- 200,000 a year, for a ball transfer unit in which 80 loose 3.175 mm balls circulate under a 25.4 mm load ball. This part roofs their track so that none escapes when the unit is turned over.
- Heights are from the mounting face. The load ball's centre is at 17.4 mm and can lift 0.9 mm; it must not be touched.
- Below: the cup's rim, rounded to 2.5 mm radius about a circle of radius 18.3 mm at height 12.9 mm. The part rests and centres here.
- Outside and above: a housing with a 41.8 mm bore. Its shoulder has an inner radius of 9.1 mm, centred at radius 11.8 mm, height 12.7 mm, and must hold the part down.
- The top row of small balls reaches height 14.1 mm and must run freely.
- On top: a soft ring, 24.4 mm bore, 30.4 mm outside, 3 mm thick, to be squeezed by roughly a quarter under the shoulder.
- Dust and some water.

A cone does the centring by itself: laid on the cup's round rim, it finds the axis without a spigot. I press it from 1 mm DC01 at 30°, 5 mm high, and zinc plate it. That slope keeps the roof about 3.7 mm clear of the top row of balls.

The outside is 40.8 mm, 0.5 mm short of the housing's bore all round. Its upper edge meets the curved shoulder and is nipped there, so no fastening is needed.

The 26.2 mm bore leaves about 0.45 mm to the load ball, and still 0.4 mm when the ball lifts. A 3.175 mm ball cannot pass.

Towards the bore the cone bends level, with a 2 mm radius on the underside, so the soft ring lies on a rounded seat. The room left for it there is 2.15 mm, which squeezes a 3 mm ring by 28%. Bore and rim are cut after coning, in one setting, and tumbling takes off the burrs.

The part in OpenSCAD (millimetres):

```openscad
// Retaining washer. Roofs the ball track, carries the seal, and stops the cup against the housing's shoulder.
// Z = 0 is the lower edge of its rim, 14.6 mm above the mounting face.

$fn = 192;
eps = 0.01;

WASHER_T = 1;
WASHER_D = 40.8;  // its rim is nipped between the cup's fold and the housing's shoulder
WASHER_BORE = 26.2;
WASHER_CONE = 30;  // degrees; the cone centres itself on the cup's fold
WASHER_H = 5;  // from its rim up to the rounded seat for the seal
WASHER_BEND_R = 2;
WASHER_SLOPE = tan(WASHER_CONE);
BEND_STEPS = 16;

// One face of the sheet, from the rim over the bend to the axis.
function sheet_face(rim, rise) =
    let (
        edge = rim + [0, rise / cos(WASHER_CONE)],
        top = WASHER_H - WASHER_T + rise,
        knee = edge + [-1 / WASHER_SLOPE, 1] * (top - edge.y),
        r = WASHER_BEND_R + rise,
        centre = knee - [r * tan(WASHER_CONE / 2), r]
    )
    [
        edge,
        for (i = [0 : BEND_STEPS])
            let (a = 90 - WASHER_CONE * (1 - i / BEND_STEPS))
            centre + r * [cos(a), sin(a)],
        [0, top]
    ];

// The washer as it leaves the coning die: a cone with a closed, flat top.
module coned_disc(d) {
    rim = [d / 2, (WASHER_D - d) / 2 * WASHER_SLOPE];
    lower = sheet_face(rim, 0);
    upper = sheet_face(rim, WASHER_T);
    rotate_extrude()
        polygon(concat(lower, [for (i = [len(upper) - 1 : -1 : 0]) upper[i]]));
}

difference() {
    coned_disc(WASHER_D);
    translate([0, 0, -eps])
        cylinder(d = WASHER_BORE, h = WASHER_H + 2 * eps);
}
```
